- Front half of a seated talking puppy for babies; it holds the buttons and boards.
- Datum: x from the middle, y rearward from the joint with the rear shell, z up from the table.
- Rear shell: its rebate starts 0.95 mm under the skin and is 1.7 mm deep (3.2 beside the paws, z 11.3 to 29.7). Six 2.6 × 10 tapping screws come from behind at (x, z) ±24, 108; ±33, 66; ±16, 12.5, and reach 8.2 mm past y = -8, -12 and -17. Its 2.4 mm pins enter the ear posts as far as y = -2, and its two rails carry on the front shell's from y = 0 to 18.
- Soft ears: band 3.6 mm thick, centred on the joint above z = 91; tabs with 5.1 mm holes at ±15, 117.5 and ±34.5, 100.5; a bead 6.4 mm thick behind the wall, centred on the joint too.
- Belly button: 38 × 34 mm, z 12 to 46, flange seat y = -15.4; its two 5.8 mm eyes slide on the main board's bosses.
- Paw buttons: 19 × 29 mm, axes at ±41.2, 21, seat y = -3, sliding 6° inward.
- Boards: the main board lies on the 1.2 mm floor of a light cup, 2.6 mm screws at ±20.5, 26, the cup's seat y = -10; paw boards, 2.3 mm screws at ±28, 14 and 28, seat y = 0.5, with 1.6 mm notches for locating pins at ±28, 10.6 and 31.4.
- Touch foil 20 × 30 mm behind the forehead; its 0.8 mm lead runs down through the neck.
- Falls of 850 mm; 60,000 a year.

The shell must take falls and hold every button from inside, so I choose ABS, tough and easily coloured, with a 2 mm wall. Injection moulding suits 60,000 a year and puts all the fittings into one piece. Bosses and ribs run along y with 0.5° of draft.

A lip 0.95 mm thick and 1.5 mm high enters the rear shell's rebate. Beside the paw windows, where little wall is left, it grows to 3 mm.

The screw bosses are 5.2 mm across with 2.0 mm pilots for the 2.6 mm screws. Above z = 91 the rim stands back 1.8 mm, half the ear band, and 5 mm posts pass through the ears' tabs.

A sleeve behind each window guides its button and gives the flange its seat. In the forehead, a round land with a 0.9 mm rim shows the assembler where the foil goes. Two rails under the base give the toy a level stand.

The model, in CadQuery:

```python
"""Front shell."""

import math
from functools import cache
import cadquery as cq

WALL = 2.0
RIB = 1.2
DRAFT, BUTTON_DRAFT = 0.5, 1  # degrees: on bosses and the underside; on the buttons and their sleeves
LEAN, BUTTON_LEAN = (math.tan(math.radians(angle)) for angle in (DRAFT, BUTTON_DRAFT))
FAR = 45  # clear of the skin, to the front or the back
HEAD = [
    (47.5, 12, 9, 7, 2.1, 2),
    (49.2, 23.5, 18.5, 15, 2.1, 2),
    (51.7, 32.5, 25, 21.5, 2.1, 2),
    (56, 41, 30.8, 27, 2.15, 2.05),
    (62, 47, 34.2, 31, 2.2, 2.1),
    (70, 49.3, 35.5, 32.5, 2.2, 2.15),  # cheeks and muzzle
    (75, 48.4, 34.8, 32.4, 2.2, 2.2),
    (79, 45.9, 33.3, 32.1, 2.27, 2.35),
    (83, 44.5, 32, 31.8, 2.33, 2.5),  # temples
    (92, 43.8, 30.3, 31.2, 2.4, 2.5),
    (102, 41.5, 28.2, 29.2, 2.4, 2.4),
    (111, 36.5, 24.5, 25.4, 2.3, 2.3),
    (118, 29.2, 19.6, 20.2, 2.2, 2.2),
    (123.5, 19, 12.8, 13.1, 2.1, 2.1),
    (126.3, 9, 6, 6.2, 2, 2),
    (127, 3, 2, 2, 2, 2),  # crown
]
TORSO = [
    (-1.5, 20, 11, 18, 2.8, 3),
    (0.8, 26.5, 17.5, 23.5, 2.8, 3.1),
    (4.5, 31, 24.2, 27.5, 2.5, 3.2),
    (10, 33.8, 29.5, 29.5, 2.25, 3.2),
    (17, 35, 31.6, 30, 2.2, 3.2),
    (24, 34.3, 31.3, 29.5, 2.2, 3.2),
    (32, 31.8, 29, 27.3, 2.2, 2.9),
    (39, 28.2, 25.7, 23.2, 2.2, 2.3),
    (45, 24.6, 22.2, 18.4, 2.2, 2),
    (49, 22.2, 19.5, 15.5, 2.15, 2),  # neck
    (55, 18.3, 15, 11.5, 2.1, 2),
]
HIP_BLEND = 3.5  # in the creases beside the hind feet
BACK = 21.0  # the flat of the back, on the rear shell
BASE = 0.3  # the underside at the seam
RAIL_X, RAIL_W, RAIL_Y = 17, 2, -13  # two level rails to sit on
FORELEG = [(27, 35, 5, 0), (24.5, 26, 7.5, 1.5), (21.5, 17.5, 9, 2.7), (18.5, 11, 9.5, 3.8)]  # shoulder to paw: x, z, half width, height
TOE_GROOVES = [((17.2, 14.2), (13.4, 10.4)), ((21.6, 10.2), (17.8, 6.4))]  # on a front paw, from end to end in x and z
TOE_GROOVE_W, TOE_GROOVE_DEEP = 1.5, 0.45
FOOT = [(21.5, 19), (22.5, 8), (27, 1.2), (34, -0.6), (41.6, 1.3), (47.5, 5.7), (51.9, 11.4), (54.8, 17.6), (56, 24), (54.7, 30), (50.2, 34.9), (43, 38.4), (35.5, 39.5), (29, 36.3), (23.5, 29)]
TOE_CREASES, TOE_CREASE_W = [(39.4, 39.3, 1.0), (51.2, 34, 1.4)], 3.8  # x, z, depth
SOLE_AT, SOLE_SPLAY, SOLE_LEAN = (42, -10.4, 20), 29, 5  # degrees outward and back
HAUNCH = (31, 20, 13)
LIP_H = 1.5
LIP_IN = 1.05
TOE_LIP_H, TOE_LIP_Z = 3.0, (11.5, 29.5)  # beside a paw's window the lip is taller, and ribs of the rear shell stand behind it
ROOTS_IN = 1.5  # bosses and ribs are rooted this far under the skin
BAND_T = 3.6
BAND_END = 91
BAND_TIP_R = 1.6
EAR_POSTS = [(15, 117.5), (34.5, 100.5)]
EAR_POST_D = 5.0
EAR_PIN_D = 2.4
EAR_POST_TOP = BAND_T / 2 + 0.2
PLAY = 0.25
SLEEVE_T = 1.3
FLANGE_T = 1.2
PAW_AT, PAW_TOE_IN = (41.2, -3.0, 21), 6
PAW = [(11.2, 1), (10.8, 5.3), (8.8, 8.8), (5.1, 11.7), (-0.1, 13.7), (-4.4, 13.3), (-6.8, 10.2), (-6.9, 5), (-6.6, -0.5), (-7.3, -6.5), (-7.8, -11.2), (-6.4, -14.5), (-2.7, -15.7), (2.4, -14.2), (6.4, -10.6), (9.1, -6.6), (10.6, -2.9)]
TOE_TAB, TOE_TAB_Z = 12.3, (1, 5)  # the flange goes on as a tab behind the toe: its reach and its ends
BELLY_HALF = [(2.3, 12.7), (4.9, 14.9), (10, 20.2), (14.8, 26.6), (18, 33), (18.8, 38.2), (17.1, 41.8), (12.9, 44.5), (7, 45.8)]
BELLY = [(0, 11.9), *BELLY_HALF, (0, 46.1), *[(-x, z) for x, z in reversed(BELLY_HALF)]]
BELLY_SEAT = -15.4
SHELL_BOSS, INNER_BOSS = (5.2, 2.0), (4.6, 1.8)  # outside, pilot
SHELL_BOSSES = [(24, -8, 108), (33, -12, 66), (16, -17, 12.5)]  # x, top, z
PIN_D = 1.4
PIN_H = 2.8
PIN_OFF = 3.4
PIN_RIB = 1.6
MAIN_Y = -8.8
MAIN_SCREW = (20.5, 26)
CUP_T = 1.2
PAW_BOARD_Y = 0.5
PAW_SCREW = (28, 7)
FORK_Z, FORK, FORK_TIP = 51.5, (7, 1.2, 4), -10  # wire slots in the neck: width, slot, depth
FOIL = (20, 30)
FOIL_CORNER = 3
FOIL_AXIS, FOIL_R, FOIL_RISE = (2.6, 96), 28.8, 40  # y and z of the axis; degrees above level
LAND_END, LAND_RIM = -5, (1.0, 0.9)  # the land ends short of the ears' bead; width and height of the rim that places the foil


def through(rows, count, closed=False):
    """count rows at even steps along a fair curve through the given ones."""
    rows = [*rows, rows[0]] if closed else list(rows)
    steps = [math.dist(a[:4], b[:4]) for a, b in zip(rows, rows[1:])]
    rates = [[(v - u) / h for u, v in zip(a, b)] for a, b, h in zip(rows, rows[1:], steps)]
    slopes, last = [*rates, rates[-1]], len(steps)
    for _ in range(30):
        for k in range(not closed, last):
            g, h = steps[k - 1], steps[k]
            slopes[k] = [(h * (3 * p - a) + g * (3 * q - b)) / (2 * (g + h)) for p, q, a, b in zip(rates[k - 1], rates[k], slopes[(k - 1) % last], slopes[k + 1])]
        if closed:
            slopes[last] = slopes[0]
        else:
            slopes[0], slopes[last] = ([(3 * r - s) / 2 for r, s in zip(rates[i], slopes[j])] for i, j in ((0, 1), (-1, -2)))
    out = []
    for i in range(count):
        s, k = i * sum(steps) / (count - (not closed)), 0
        while k < last - 1 and s > steps[k]:
            s, k = s - steps[k], k + 1
        t, h = s / steps[k], steps[k]
        out.append([(1 + 2 * t) * (1 - t) ** 2 * a + t * (1 - t) ** 2 * h * p + t * t * (3 - 2 * t) * b + t * t * (t - 1) * h * q for a, b, p, q in zip(rows[k], rows[k + 1], slopes[k], slopes[k + 1])])
    return out


def full_round(angle, fullness):
    """A point of the unit superellipse."""
    c, s = math.cos(angle), math.sin(angle)
    size = (abs(c) ** fullness + abs(s) ** fullness) ** (1 / fullness)
    return c / size, s / size


def level_ring(row, count):
    """The points round one row, from the middle of the back."""
    z, half, front, back, full_front, full_back = row
    turns = [2 * math.pi * (k / count + 0.25) for k in range(count)]
    units = [full_round(t, full_back if math.sin(t) > 0 else full_front) for t in turns]
    return [cq.Vector(half * u, (back if v > 0 else front) * v, z) for u, v in units]


def sunk(rings, wall):
    """Level rings, moved into the body by wall; the first and the last stay level."""
    out = []
    for ring, below, above in zip(rings, [rings[0], *rings], [*rings[1:], rings[-1]]):
        out.append([p - (ring[(k + 1) % len(ring)] - ring[k - 1]).cross(above[k] - below[k]).normalized() * wall for k, p in enumerate(ring)])
    for i in (0, -1):
        z = sum(p.z for p in out[i]) / len(out[i])
        out[i] = [cq.Vector(p.x, p.y, z) for p in out[i]]
    return out


def inset(outline, by):
    """A closed outline, drawn anticlockwise, moved inward."""
    ways = [cq.Vector(a[1] - b[1], b[0] - a[0], 0).normalized() for a, b in zip([outline[-1], *outline], [*outline[1:], outline[0]])]
    return [(u + by * w.x, v + by * w.y) for (u, v), w in zip(outline, ways)]


def lofted(rings):
    return cq.Solid.makeLoft([cq.Wire.assembleEdges([cq.Edge.makeSpline(ring, periodic=True, parameters=list(range(len(ring) + 1)))]) for ring in rings])


def drawn(outline, y0, y1, grown=0.0, lean=BUTTON_LEAN):
    """A prism along y, grown all round at y0, that narrows toward y1 by its draft."""
    return lofted([[cq.Vector(x, y, z) for x, z in inset(outline, abs(y - y0) * lean - grown)] for y in (y0, y1)])


def post(x, z, tip, root, d, lean=LEAN):
    """A round post along y, d across at its tip, that widens toward its root."""
    stand, length = cq.Plane((x, tip, z), xDir=(0.6, 0, 0.8), normal=(0, root - tip, 0)), abs(root - tip)
    return cq.Solid.makeCone(d / 2, d / 2 + length * lean, length).moved(cq.Location(stand))


def pad(x, z, tip, root, size, corner=0.0, taper=DRAFT):
    """An oblong block along y, of that size at its tip, that widens toward its root."""
    outlines = []
    for y in (tip, root):
        more = abs(y - tip) * math.tan(math.radians(taper))
        outline = cq.Sketch().rect(size[0] + 2 * more, size[1] + 2 * more)
        if corner:
            outline = outline.vertices().fillet(corner + more)
        outlines.append(outline.moved(cq.Location((0, 0, -y))))
    return cq.Workplane("XZ", origin=(x, 0, z)).placeSketch(*outlines).loft(ruled=True).val()


def pilot(x, z, top, floor, d):
    """The hole of a screw boss, with its lead-in."""
    hole = post(x, z, floor, top, d + 0.05 - 2 * LEAN * abs(top - floor))
    return hole.fuse(post(x, z, top + math.copysign(0.4, floor - top), top - math.copysign(0.1, floor - top), d, 1))


def pin(x, z, face):
    """A pointed pin that locates a board."""
    point = cq.Solid.makeCone(PIN_D / 2, PIN_D / 2 - 0.25, 0.6, cq.Vector(x, face + PIN_H - 0.6, z), cq.Vector(0, 1, 0))
    return cq.Workplane("ZX", origin=(x, face, z)).circle(PIN_D / 2).extrude(PIN_H - 0.6).union(point).val()


def pin_on_rib(boss, at, top, root):
    """Such a pin beside a boss, on a rib that is level with its top."""
    size = [abs(a - b) + PIN_RIB for a, b in zip(boss, at)]
    return pad(*[(a + b) / 2 for a, b in zip(boss, at)], top, root, size, PIN_RIB / 2 - 0.1).fuse(pin(*at, top))


def bump(t):
    return max(1 - t * t, 0) ** 2


def other_side(shape):
    return shape.mirror("YZ")


def both(places):
    return [(side * x, *rest) for x, *rest in places for side in (1, -1)]


def head(wall):
    return lofted(sunk([level_ring(row, 40) for row in through(HEAD, 44)], wall))


def torso(wall):
    leg = through(FORELEG, 40)
    swell = lambda p: 0.8 * sum((high * bump((math.hypot(abs(p.x) - x, p.z - z) / half) ** 2)) ** 8 for x, z, half, high in leg) ** (1 / 8)
    return lofted(sunk([[p - cq.Vector(0, swell(p) * (p.y < 0), 0) for p in level_ring(row, 136)] for row in through(TORSO, 48)], wall))


def foot(wall):
    plain, rings = through(FOOT, 84, closed=True), []
    creases = [sum(deep * bump(math.dist(p, (x, z)) / TOE_CREASE_W) for x, z, deep in TOE_CREASES) for p in plain]
    sole = lambda x, z: -SOLE_AT[1] - (x - SOLE_AT[0]) * math.tan(math.radians(SOLE_SPLAY)) - (z - SOLE_AT[2]) * math.tan(math.radians(SOLE_LEAN))
    for step in range(-12, 13):
        behind = step > 0
        size, depth = full_round(math.radians(step * 6.5), 2.5 if behind else 3.6)
        middle, ring = (HAUNCH if behind else SOLE_AT)[::2], []
        for p, q, crease in zip(inset(plain, wall), inset(plain, wall + 1), creases):
            x, z = (m + (a + (b - a) * crease * size**4 - m) * size for m, a, b in zip(middle, p, q))
            ring.append(cq.Vector(x, depth * ((HAUNCH[1] if behind else sole(x, z)) - wall), z))
        rings.append(ring)
    return lofted(rings)


@cache
def figure(wall):
    """Head, torso and hind feet as one solid, flat underneath and behind."""
    floor, back = BASE + wall, BACK - wall
    hind = foot(wall)
    body = torso(wall).fuse(hind, other_side(hind)).clean()
    if not wall:
        side = max(body.Faces(), key=lambda face: face.Area())
        creases = [edge for edge in side.Edges() if abs(edge.positionAt(0.5).x) > TORSO[0][1] + 1 > edge.BoundingBox().xlen]
        body = body.fillet(HIP_BLEND, creases)
    room = (
        cq.Workplane("YZ", origin=(-70, 0, 0))
        .polyline([(-FAR, floor + FAR * LEAN), (0, floor), (back, floor + back * LEAN), (back, 60), (-FAR, 60)])
        .close()
        .extrude(140)
    )
    return body.intersect(room.val()).clean().fuse(head(wall)).clean()


def skin_at(x, z, wall=0):
    """Where a line along y leaves the figure in front, and the normal there."""
    start = (x, -FAR, z)
    inside = cq.Edge.makeLine(cq.Vector(*start), cq.Vector(x, 0, z)).intersect(figure(wall))
    point = min((vertex.Center() for vertex in inside.Vertices()), key=lambda p: p.y)
    return point, figure(wall).facesIntersectedByLine(start, (0, 1, 0))[0].normalAt(point)


def beyond():
    """All that lies behind the front shell's rim, which stands back for the ears' band."""
    step = -BAND_T / 2
    return (
        cq.Workplane("YZ", origin=(-90, 0, 0))
        .polyline([(0, -30), (70, -30), (70, 160), (step, 160), (step, BAND_END), (0, BAND_END)])
        .close()
        .extrude(180)
        .edges(cq.selectors.NearestToPointSelector((0, step, BAND_END)))
        .fillet(BAND_TIP_R)
        .val()
    )


def lip():
    """The inner part of the wall, from just before the seam to the end of the lip."""
    low, high = TOE_LIP_Z
    toe = cq.Solid.makeBox(20, TOE_LIP_H + 0.5, high - low, cq.Vector(PAW_AT[0], -0.5, low))
    room = cq.Solid.makeBox(140, LIP_H + 0.5, BAND_END + 9.5, cq.Vector(-70, -0.5, -10)).fuse(toe, other_side(toe))
    return figure(LIP_IN).intersect(room)


def rails():
    return [cq.Solid.makeBox(RAIL_W, -RAIL_Y, 1.2, cq.Vector(x - RAIL_W / 2, RAIL_Y, 0)) for x in (RAIL_X, -RAIL_X)]


def toe_grooves():
    """Spindles, sunk a little into the front paws."""
    out = []
    for a, b in TOE_GROOVES:
        (middle, normal), run = skin_at((a[0] + b[0]) / 2, (a[1] + b[1]) / 2), skin_at(*b)[0] - skin_at(*a)[0]
        along, r = (run - normal * run.dot(normal)).normalized(), TOE_GROOVE_W / 2
        spindle = cq.Workplane("XY").moveTo(-run.Length, 0).threePointArc((0, r), (run.Length, 0)).close().revolve(360, (0, 0, 0), (1, 0, 0))
        place = cq.Plane(middle + normal * (r - TOE_GROOVE_DEEP), xDir=along, normal=along.cross(normal))
        groove = spindle.val().moved(cq.Location(place))
        out += [groove, other_side(groove)]
    return out


PAW_OUTLINE, BELLY_OUTLINE = through(PAW[8:] + PAW[:8], 44, closed=True), through(BELLY, 80, closed=True)
PAW_PLACE = cq.Location(cq.Vector(*PAW_AT), cq.Vector(0, 0, 1), PAW_TOE_IN)


def paw_window():
    return drawn(PAW_OUTLINE, FLANGE_T + 0.6, -16, PLAY + 0.1).moved(PAW_PLACE)


def belly_window():
    return drawn(BELLY_OUTLINE, BELLY_SEAT + 1, -FAR + 8, PLAY + 0.1)


def behind_paw():
    return cq.Solid.makeBox(60, 20, 60, cq.Vector(-30, 0, -30)).moved(PAW_PLACE)


def paw_sleeve():
    """Drawn along y; toward the toes and the heel it runs into the wall."""
    outline = [(PAW_AT[0] + x + 0.9, PAW_AT[2] + z - 0.7) for x, z in PAW_OUTLINE]
    return drawn(outline, -22, 2, PLAY + SLEEVE_T + 1.25, LEAN).cut(behind_paw())


def toe_pocket():
    """Room in the wall for the tab behind a paw button's toe."""
    (low, high), edge = TOE_TAB_Z, PAW_AT[0] + TOE_TAB + 0.2
    return pad(edge - 2, PAW_AT[2] + (low + high) / 2, -4, 0.5, (4, high - low + 2 * PLAY), taper=0).intersect(behind_paw())


def foil_land(rim, lift):
    """The patch behind the foil, wider by rim, and the round of its land, which stands in by lift."""
    low = FOIL_AXIS[1] + FOIL_R * math.sin(math.radians(FOIL_RISE) - FOIL[1] / 2 / FOIL_R) - 0.3 - rim
    patch = pad(0, low + FOIL[1] / 2, -32, LAND_END + 0.5 * (not rim), (FOIL[0] + 2 * (0.3 + rim), FOIL[1]), FOIL_CORNER + rim)
    return patch, cq.Workplane("YZ", origin=(-20, *FOIL_AXIS)).circle(FOIL_R - lift).extrude(40).val()


def wire_fork(x, tip, z, root):
    """A slotted rib, which holds leads clear of the seam and the posts."""
    way = math.copysign(1, root - tip)
    return pad(x, z, tip, root, (FORK[0], RIB)).cut(pad(x, z, tip + way * FORK[2], tip - way, (FORK[1], 4)))


def front_bosses():
    """x, top, z and sizes of each."""
    paws = [(PAW_SCREW[0], PAW_BOARD_Y, PAW_AT[2] + way * PAW_SCREW[1]) for way in (1, -1)]
    return [
        *[(*at, SHELL_BOSS) for at in both([*SHELL_BOSSES, (MAIN_SCREW[0], MAIN_Y - CUP_T, MAIN_SCREW[1])])],
        *[(*at, INNER_BOSS) for at in both(paws)],
        *[(x, EAR_POST_TOP, z, (EAR_POST_D, EAR_PIN_D + 0.2)) for x, z in both(EAR_POSTS)],
    ]


def front_fittings():
    """All that stands inside the front shell; it reaches out through the skin, where it is cut off."""
    patch, land = foil_land(*LAND_RIM)
    sleeve = paw_sleeve()
    paw_pins = [pin_on_rib((x, PAW_AT[2] + way * z), (x, PAW_AT[2] + way * (z + PIN_OFF)), PAW_BOARD_Y, -FAR) for x, z in both([PAW_SCREW]) for way in (1, -1)]
    return [
        drawn(BELLY_OUTLINE, -FAR + 8, BELLY_SEAT, PLAY + SLEEVE_T + 0.3, LEAN), sleeve, other_side(sleeve), patch.cut(land), wire_fork(0, FORK_TIP, FORK_Z, -28), *paw_pins,
        *[post(x, z, top, -FAR, d) for x, top, z, (d, _) in front_bosses()],
    ]


def front_pockets():
    patch, land = foil_land(0, 0)
    pocket = toe_pocket()
    return [patch.intersect(land), pocket, other_side(pocket), *[pilot(x, z, top, skin_at(x, z, WALL)[0].y + 1, d) for x, top, z, (_, d) in front_bosses()]]


def front_outside():
    return figure(0).cut(beyond()).clean().fuse(*rails()).clean().cut(*toe_grooves()).clean()


def make_front_shell():
    window = paw_window()
    shell = front_outside().fuse(lip()).clean().cut(figure(WALL)).clean()
    shell = shell.fuse(*[fitting.intersect(figure(ROOTS_IN)) for fitting in front_fittings()]).clean()
    return shell.cut(*front_pockets(), belly_window(), window, other_side(window)).clean()


result = cq.Workplane(obj=make_front_shell())
```
